Background: a mower's shell stands on four posts with flexible coils, so it can sway and be pulled off for service. This part tops a post and joins the coil to a rubber socket in the shell.

Heights are from the coil's upper end.
- Coil: 12.2 mm outside, 1.6 mm wire, pitch 1.8 mm, right-handed. It must hold without glue or extra parts; 5 mm of its length may be used.
- Socket: takes a 10 mm ball with its centre at 10 mm; the socket's underside is at 3.5 mm, and its mouth, just under the ball, is 7.6 mm across. It must tilt and snap on and off by hand.
- Bellows: cuff of 14.9 mm bore, to be gripped tightly up to 2 mm. Its lip, 0.8 mm thick, lies on top and must be carried along when the shell rises.
- Pull up to 100 N. Damp, some dust.
- 40,000 a year.

Rubber has to slide on the ball and steel wire has to bite into the stud, so I choose acetal: smooth, hard and untroubled by damp. It is injection moulded lying on its side, which lets the mould form the ball, the neck and the helical grooves.

The stud is 9.8 mm across and 5 mm long. Its grooves follow the coil's pitch and open the wire slightly, so the coil screws on and grips.

A 16 mm collar stretches the bellows' cuff by 0.55 mm a side. The lip lies over the collar's top and leaves 0.7 mm to the socket. Above it a neck of about 6 mm leaves the ball room to tilt.

A tapered hole from below leaves the ball a wall of about 3.4 mm instead of a solid 10 mm, so it sinks far less as it cools. The walls aren't even, since the neck's is only 1.4 mm. The gate at the ball's pole can pack the ball, but not the stud, whose wall is 3 mm: the neck between them freezes first. If the stud shrinks by 0.7% more than the mould allows for, its grooves no longer open the coil, which they do by only 0.06 mm. So they must be measured on the first mouldings, and the mould's ridges that form them cut down until the coil grips. At the neck 100 N still gives only about 5 MPa. The ball's pole is cut flat by 0.8 mm; the gate sits there, and its stub can't scratch the socket.

The model, in CadQuery:

```python
"""Ball head. The coil's upper end, from which the brief counts heights, is at z = 27; the ball is up."""

import math
import cadquery as cq

DRAFT = 1
GATE_POCKET = 0.8
STUD_D = 9.8
COIL_Z = 9
COIL_L = 18
BALL_Z = 37
BALL_D = 10
BALL_TOP = BALL_Z + BALL_D / 2 - GATE_POCKET
COIL, COIL_PITCH, COIL_TURNS, STUD_L, COIL_GRIP = (12.2, 1.6), 1.8, 9, 5, 0.06  # outside, wire; how far the studs' grooves open the coil
BELLOWS_SEAT = 16


def tan(degrees):
    return math.tan(math.radians(degrees))


def turned(*profile):
    """A solid of revolution about z, through (r, z)."""
    return cq.Workplane("XZ").polyline(profile).close().revolve(360, (0, 0, 0), (0, 1, 0))


def peg(d, z0, z1, draft=DRAFT):
    """A round boss or core pin, d across at z0, that narrows toward z1."""
    return turned((0, z0), (d / 2, z0), (d / 2 - abs(z1 - z0) * tan(draft), z1), (0, z1))


def coil_turns(turns, wider=0):
    """These turns of the post's coil, counted from its foot; they are also the grooves into which it is screwed."""
    radius = (COIL[0] - COIL[1] + wider) / 2
    path = cq.Wire.makeHelix(COIL_PITCH, COIL_PITCH, radius)
    start = cq.Plane(origin=(radius, 0, 0), xDir=(1, 0, 0), normal=(0, 2 * math.pi * radius, COIL_PITCH))
    turn = cq.Workplane(start).circle(COIL[1] / 2).sweep(path, isFrenet=True)
    return [turn.translate((0, 0, COIL_Z + (COIL_L - COIL_TURNS * COIL_PITCH) / 2 + k * COIL_PITCH)) for k in turns]


collar, r = COIL_Z + COIL_L, STUD_D / 2
head = turned(
    (0, collar - STUD_L),
    (r - 0.5, collar - STUD_L),
    (r, collar - STUD_L + 0.5),
    (r, collar),
    (BELLOWS_SEAT / 2, collar + 0.1),
    (BELLOWS_SEAT / 2, collar + 2),
    (3.2, collar + 2.2),
    (3, BALL_Z),
    (0, BALL_Z),
)
head = head.union(cq.Workplane("XY", origin=(0, 0, BALL_Z)).sphere(BALL_D / 2))
head = head.cut(cq.Workplane("XY", origin=(0, 0, BALL_TOP)).circle(BALL_D).extrude(BALL_D))  # keeps the gate's vestige off the socket
head = head.cut(peg(3.8, collar - STUD_L, BALL_Z + 2))
for turn in coil_turns(range(COIL_TURNS - 3, COIL_TURNS), COIL_GRIP):
    head = head.cut(turn)

result = head
```
